This part is the backbone of a five-legged walking robot, 50 a year, used indoors. Measured from its centre, five hip servos hang from it with vertical axes at 78 mm radius, at −36° and every 72° on; each case is 20.5 mm wide and runs from 10.2 mm outboard to 30.3 mm inboard of its axis, with lug screws (M3) 14.5 mm outboard and 35 mm inboard, 5 mm to each side, a lead at its outer end, and a cable tie 13 mm to each side. It also carries five M3 posts at 42.3 mm radius (0° and every 72°), a circuit board on four M3 screws at 53 × 75 mm, and a battery tray with a 15.2 × 35.2 mm locating lip and two 2.9 mm screws at 24 mm to each side of centre. A blocked foot pushes up with 7.7 N, 230 mm beyond its hip axis, and a leg bracket swings ±60° round each axis with its inner face at 22.75 mm.

Five hips, a board and a tray all locate here, so I want one flat piece that places them all. Laser-cut 6061-T6 does that without a die. The servos hang through windows with 0.25 mm of play all round, and their lug holes are drilled and tapped M3, which saves nuts in places that are hard to reach.

Each arm ends in a curve 20 mm beyond the hip axis, so the swinging bracket passes with 2.75 mm to spare. A stepped notch at the window's outer end lets the servo go in with its lead attached, and side notches take the cable ties.

Those side notches leave little metal, about 9.4 mm at their inner edge, 17 mm from the outer lug screws. A blocked foot pulls on these with 7.7 × 265 / 49.5 = 41 N, which makes 41 × 17 / (9.4 × 2² / 6) = 111 MPa, against a yield of about 275. The strips beside the window see about the same nearer the body, where bays of 24 mm radius widen and join the arms. The central 16 × 36 mm opening locates the tray's lip.

The part in FreeCAD (millimetres):

```python
"""Main plate."""

import math
import FreeCAD as App
import Part
from FreeCAD import Vector

LEGS = ("front", "right", "rear right", "rear left", "left")
LEG_STEP = 360 / len(LEGS)
LEG_ANGLES = [LEG_STEP * (k - 0.5) for k in range(len(LEGS))]  # from +x
POST_ANGLES = [LEG_STEP * k for k in range(len(LEGS))]
HIP_RADIUS = 78  # centre to swing axis
THIGH_LENGTH = 70  # of the leg; the inner lug screws lie half as far from the hip axis
SERVO_NOSE, SERVO_TAIL, SERVO_W = 10.2, -30.3, 20.5
LUG_X = (-THIGH_LENGTH / 2, 14.5)
LUG_Y = 5
PLATE_T = 2
M3_CLEAR = 3.4
ARM_END, ARM_R, ARM_TAPER, BAY_R = 98, 18.5, 5, 24
WINDOW_PLAY, WINDOW_CORNER = 0.25, 0.8
LEAD_NOTCHES = ((2.9, 5.2), (7, 4.2))  # reach and width: they let the servo's grommet pass, and its lead in a bend
TIE_NOTCH, TIE_X = (3, 14.2), -1  # width and reach
WELL, WELL_R = (16, 36), 3  # locates the cell tray
BODY_POST_RADIUS = 42.3
TRAY_SCREW_Y = 24
TRAY_SCREW_HOLE = 3.2
BOARD_HOLES = (53, 75)

Z = Vector(0, 0, 1)


def polar(radius, angle):
    return radius * math.cos(math.radians(angle)), radius * math.sin(math.radians(angle))


def turned(shape, angles):
    return [shape.rotated(Vector(0, 0, 0), Z, a) for a in angles]


def upright_edges(shape):
    return [e for e in shape.Edges if e.BoundBox.ZLength > PLATE_T / 2]


def rounded_block(length, width, radius, x=0):
    """A block as thick as the plate, centred on (x, 0), with rounded upright edges."""
    block = Part.makeBox(length, width, PLATE_T, Vector(x - length / 2, -width / 2, 0))
    return block.makeFillet(radius, upright_edges(block))


def finger(end, radius, taper):
    """An arm along +x from the centre, narrowing by taper a side to a round end."""
    centre = end - radius
    dx, half = polar(radius, 90 - taper)
    root = half + (centre + dx) * math.tan(math.radians(taper))
    left, right = Vector(centre + dx, half, 0), Vector(centre + dx, -half, 0)
    sides = Part.makePolygon([left, Vector(0, root, 0), Vector(0, -root, 0), right])
    tip = Part.Arc(right, Vector(end, 0, 0), left).toShape()
    return Part.Face(Part.Wire(sides.Edges + [tip])).extrude(Vector(0, 0, PLATE_T))


def servo_window():
    """The opening for a hip servo, about its axis, with notches for grommet, lead and cable ties."""
    window = rounded_block(
        SERVO_NOSE - SERVO_TAIL + 2 * WINDOW_PLAY,
        SERVO_W + 2 * WINDOW_PLAY,
        WINDOW_CORNER,
        (SERVO_NOSE + SERVO_TAIL) / 2,
    )
    notches = [rounded_block(2 * reach, width, WINDOW_CORNER, SERVO_NOSE) for reach, width in LEAD_NOTCHES]
    notches.append(rounded_block(TIE_NOTCH[0], 2 * TIE_NOTCH[1], WINDOW_CORNER, TIE_X))
    return window.multiFuse(notches).removeSplitter()


def holes(points, diameter):
    return [Part.makeCylinder(diameter / 2, PLATE_T, Vector(x, y, 0)) for x, y in points]


LUG_HOLES = [(x, y) for x in LUG_X for y in (-LUG_Y, LUG_Y)]
BOARD_SCREWS = [(i * BOARD_HOLES[0] / 2, j * BOARD_HOLES[1] / 2) for i in (-1, 1) for j in (-1, 1)]
TRAY_SCREWS = [(0, -TRAY_SCREW_Y), (0, TRAY_SCREW_Y)]
BODY_POSTS = [polar(BODY_POST_RADIUS, a) for a in POST_ANGLES]
LUG_SCREWS = [
    tuple(App.Rotation(Z, a).multVec(Vector(HIP_RADIUS + x, y, 0)))[:2] for a in LEG_ANGLES for x, y in LUG_HOLES
]

arms = turned(finger(ARM_END, ARM_R, ARM_TAPER), LEG_ANGLES)
plate = arms[0].multiFuse(arms[1:]).removeSplitter()
bays = sorted(upright_edges(plate), key=lambda e: math.hypot(e.CenterOfMass.x, e.CenterOfMass.y))[: len(LEGS)]
plate = plate.makeFillet(BAY_R, bays)

cutters = turned(servo_window().translated(Vector(HIP_RADIUS, 0, 0)), LEG_ANGLES)
cutters += holes(BODY_POSTS + BOARD_SCREWS, M3_CLEAR)
cutters += holes(TRAY_SCREWS, TRAY_SCREW_HOLE)
cutters.append(rounded_block(*WELL, WELL_R))
cutters += holes(LUG_SCREWS, 3)  # tapped M3 for the lugs of a standard servo

result = plate.cut(cutters)
Part.show(result)
```
